Beside a robot's elbow a plastic hose box and a bundle of motor cables need guarding from knocks, chips and coolant spray on their outer side, on 1,000 robots a year. The guard mounts on an upright steel face with four M6 threads, 126 mm apart lengthwise and 30 mm in height; measured from the middle of these, the zone to protect reaches from 285 mm behind to 80 mm ahead, and from 125 mm below to 130 mm above. The hose box comes within 115 mm of the mounting face on its inner side, while the outer side is free, and fitters' hands will meet the edges.

Mild steel sheet 3.04 mm thick dents under a knock where plastic would crack, and laser and press brake need no tool of their own.

The main face is 410 mm long and 290 mm high. It overlaps the protected area by 28 mm at the rear, 17 mm in front and at least 15 mm above and below. A flat sheet on four close screws would flap, and chips would pass behind it. So the rear and lower edges are bent inward by 90°, which stiffens the sheet and closes those two sides. The returns end about 103 and 101 mm from the mounting face, short of the hose box.

At the corner where the two bends would meet, a notch starts each return 11 mm from the other's bend line, so the brake can fold them one after the other. The edges are broken on both faces for the fitters' hands, and powder coating keeps off rust. The piece weighs about 4.5 kg.

CAD program (OpenSCAD, mm):

```openscad
// Hose shield. x points forward, y outward and z up; the middle of the four threads, on the mounting face, lies at (-27, 450, 335).

$fn = 96;

EDGE_BREAK = 0.4;  // on cut edges that a hand meets
CLEARANCE = 6.6;   // M6
THIN = 3.04;
BOX_Z = 376;

SHIELD_Y = 450;
SHIELD_T = THIN;

// Corners (x, z, radius) of the flat sheet, measured along its outer face, over sharp edges
CORNERS = [[70, 480, 8], [-446, 480, 8], [-446, 201, 4], [-329, 201, 1], [-329, 86, 4], [70, 86, 8]];
BEND_X = -340;
BEND_Z = 190;
OUTER = 2.5 * SHIELD_T;  // outer bend radius

eps = 0.01;
reach = 1000;

function unit(v) = v / norm(v);
function xy(p) = [p[0], p[1]];

// Arc at a square corner p, with the whole outline moved inward by inset
function bend_points(before, p, after, inset) =
    let (
        a = unit(xy(before) - xy(p)),
        b = unit(xy(after) - xy(p)),
        centre = xy(p) + (a + b) * p[2],
        turn = sign(a[1] * b[0] - a[0] * b[1]),
        r = p[2] - turn * inset,
        steps = $fn / 4
    )
    [for (i = [0:steps]) centre - r * (b * cos(90 * i / steps) + a * sin(90 * i / steps))];

function outline(corners, inset = 0) =
    let (n = len(corners))
    [for (i = [0:n - 1])
        each bend_points(corners[(i + n - 1) % n], corners[i], corners[(i + 1) % n], inset)];

// The flat sheet, outer face down, with both faces' edges broken
module blank() {
    levels = [[EDGE_BREAK, 0], [0, EDGE_BREAK], [0, SHIELD_T - EDGE_BREAK], [EDGE_BREAK, SHIELD_T]];
    n = len(outline(CORNERS));
    points = [for (level = levels) for (p = outline(CORNERS, level[0])) [p[0], p[1], level[1]]];
    sides = [for (k = [0:2]) for (i = [0:n - 1])
        let (j = (i + 1) % n, low = k * n, high = low + n)
        each [[low + i, high + i, high + j], [low + i, high + j, low + j]]];
    polyhedron(
        points = points,
        faces = concat([[for (i = [0:n - 1]) i]], [[for (i = [n - 1:-1:0]) 3 * n + i]], sides),
        convexity = 4
    );
}

// A quarter bend about z, from one end of the bend line to the other
module bend(from, to) {
    rotate_extrude(angle = 90, convexity = 4)
        hull() {
            translate([OUTER - SHIELD_T, from + EDGE_BREAK])
                square([SHIELD_T, to - from - 2 * EDGE_BREAK]);
            translate([OUTER - SHIELD_T + EDGE_BREAK, from])
                square([SHIELD_T - 2 * EDGE_BREAK, to - from]);
        }
}

module sheet() {
    // Mounting face
    intersection() {
        blank();
        translate([BEND_X + OUTER - eps, BEND_Z + OUTER - eps, -1])
            cube([reach, reach, SHIELD_T + 2]);
    }

    // Rear flange
    translate([BEND_X + OUTER, 0, OUTER])
        rotate([-90, 0, 0])
            rotate(90)
                bend(201, 480);
    translate([BEND_X, 0, 0])
        rotate([0, 90, 0])
            translate([-BEND_X, 0, 0])
                intersection() {
                    blank();
                    translate([BEND_X - OUTER + eps - reach, 0, -1])
                        cube([reach, reach, SHIELD_T + 2]);
                }

    // Lower flange
    translate([0, BEND_Z + OUTER, OUTER])
        rotate([90, 0, 90])
            rotate(180)
                bend(-329, 70);
    translate([0, BEND_Z, 0])
        rotate([-90, 0, 0])
            translate([0, -BEND_Z, 0])
                intersection() {
                    blank();
                    translate([-reach / 2, BEND_Z - OUTER + eps - reach, -1])
                        cube([reach, reach, SHIELD_T + 2]);
                }
}

difference() {
    translate([0, SHIELD_Y + SHIELD_T, 0])
        rotate([90, 0, 0])
            sheet();

    // Screw holes
    for (x = [-90, 36], z = [26, 56])
        translate([x, SHIELD_Y - 0.5, BOX_Z - z])
            rotate([-90, 0, 0])
                cylinder(d = CLEARANCE, h = SHIELD_T + 1);
}
```
